- Carries a welding-wire spool beside a robot's turret.
- Datum: the turret's axis at floor level, x forward, z up.
- Turret pad: vertical face at y = 226, facing +y, from x = −80 to 10 and z = 222 to 296, with four M8 threads 60 × 42 mm apart, centred on (−35, 259).
- Spool hub: screws onto an M16 stud, to be welded to this part's outer face at (−183, 395).
- A round spool cover, radius 163 mm, lies against the outer face, centred on the stud. Its edge at that face is rounded by 22 mm, which keeps it clear of the M8 screw heads.
- Spool, hub and cover: 17.5 kg, centre of mass 63 mm out from that face. Allow 2 g downward and 1 g sideways.
- Hands reach here at every spool change. The deburring drum takes up to 300 mm.
- 300 a year.

The stud stands up and back from the pad, so the arm is a slanting band between them, a little over 100 mm wide, cut from 5 mm S355.

Out-of-plane bending decides the thickness. Above the pad, (2 × 172 × 65 + 172 × 143)/(108 × 5²/6) gives about 104 MPa against a yield of 355. A flat outer face also suits stud welding and lets the cover lie close.

Above the stud the band runs on to 580 mm, where its end is bent outward by 100 mm with corners cut at 25. This lip passes 23 mm clear of the cover. The inner bend radius is 7.5 mm, one and a half thicknesses, which the steel takes without cracking.

At 342 × 354 mm the arm is too large for the drum. Its outer edges are therefore broken by 0.3 mm with a brush, on the flat blank before bending.

The part in OpenSCAD (millimetres):

```openscad
// Spool arm. It is too long for the tumbler: the blank's edges are broken with a brush before it is bent.

$fn = 96;
eps = 0.01;

EDGE_BREAK = 0.3;  // on cut edges that a hand meets, where the piece is too large for the tumbler

SPOOL_PAD_Y = 226;
THICK = 5;
BEND = 1.5;  // inner radius of a bend, in thicknesses
SPOOL_ARM = [[-336, 472], [-84, 226], [6, 226], [6, 292], [-232, 514]];
SPOOL_TOP = 580;
SPOOL_LIP = 100;
SPOOL_LIP_CORNER = 25;
CLEARANCE_HOLE = 9;  // for M8 cap screws
SPOOL_PAD_MID = [-35, 259];

LIP_LEFT = SPOOL_ARM[0][0];
LIP_RIGHT = SPOOL_ARM[4][0];
LIP_END = SPOOL_PAD_Y + SPOOL_LIP;
LIP = [
    [LIP_RIGHT, LIP_END - SPOOL_LIP_CORNER],
    [LIP_RIGHT - SPOOL_LIP_CORNER, LIP_END],
    [LIP_LEFT + SPOOL_LIP_CORNER, LIP_END],
    [LIP_LEFT, LIP_END - SPOOL_LIP_CORNER]
];

inner = BEND * THICK;
outer = inner + THICK;
corner = [SPOOL_PAD_Y + outer, SPOOL_TOP - outer];  // axis of the bend (y, z)

// A convex plate with all edges of both faces broken.
module plate(outline) {
    hull() {
        translate([0, 0, EDGE_BREAK])
            linear_extrude(THICK - 2 * EDGE_BREAK) polygon(outline);
        linear_extrude(THICK) offset(delta = -EDGE_BREAK) polygon(outline);
    }
}

// The upright plate (x, z), up to the bend: a sloping arm and the neck that rises from it.
module upright() {
    slope = (SPOOL_ARM[4][1] - SPOOL_ARM[3][1]) / (SPOOL_ARM[4][0] - SPOOL_ARM[3][0]);
    tip = [LIP_LEFT, SPOOL_ARM[4][1] + slope * (LIP_LEFT - LIP_RIGHT)];
    neck_left = LIP_LEFT + 20;  // inside the arm
    neck_low = SPOOL_ARM[0][1];

    translate([0, SPOOL_PAD_Y + THICK, 0])
        rotate([90, 0, 0])
            difference() {
                union() {
                    plate([for (i = [0:3]) SPOOL_ARM[i], tip]);
                    plate([
                        [neck_left, neck_low], [LIP_RIGHT, neck_low],
                        [LIP_RIGHT, SPOOL_TOP], [neck_left, SPOOL_TOP]
                    ]);
                }
                translate([LIP_LEFT - 1, corner[1] + eps, -1])
                    cube([LIP_RIGHT - LIP_LEFT + 2, 100, THICK + 2]);
            }
}

module bend() {
    width = LIP_RIGHT - LIP_LEFT;
    translate([LIP_LEFT, corner[0], corner[1]])
        rotate([90, 0, 90])
            rotate([0, 0, 90])
                rotate_extrude(angle = 90)
                    hull() {
                        translate([inner, EDGE_BREAK])
                            square([THICK, width - 2 * EDGE_BREAK]);
                        translate([inner + EDGE_BREAK, 0])
                            square([THICK - 2 * EDGE_BREAK, width]);
                    }
}

// The level top (x, y), from the bend toward +Y.
module lip() {
    translate([0, 0, SPOOL_TOP - THICK])
        difference() {
            plate(concat([[LIP_LEFT, SPOOL_PAD_Y], [LIP_RIGHT, SPOOL_PAD_Y]], LIP));
            translate([LIP_LEFT - 1, SPOOL_PAD_Y - 1, -1])
                cube([LIP_RIGHT - LIP_LEFT + 2, outer + 1 - eps, THICK + 2]);
        }
}

module spool_bolts() {
    for (u = [-30, 30], v = [-21, 21])
        translate([SPOOL_PAD_MID[0] + u, SPOOL_PAD_Y - 1, SPOOL_PAD_MID[1] + v])
            rotate([-90, 0, 0])
                cylinder(d = CLEARANCE_HOLE, h = THICK + 2);
}

difference() {
    union() {
        upright();
        bend();
        lip();
    }
    spool_bolts();
}
```
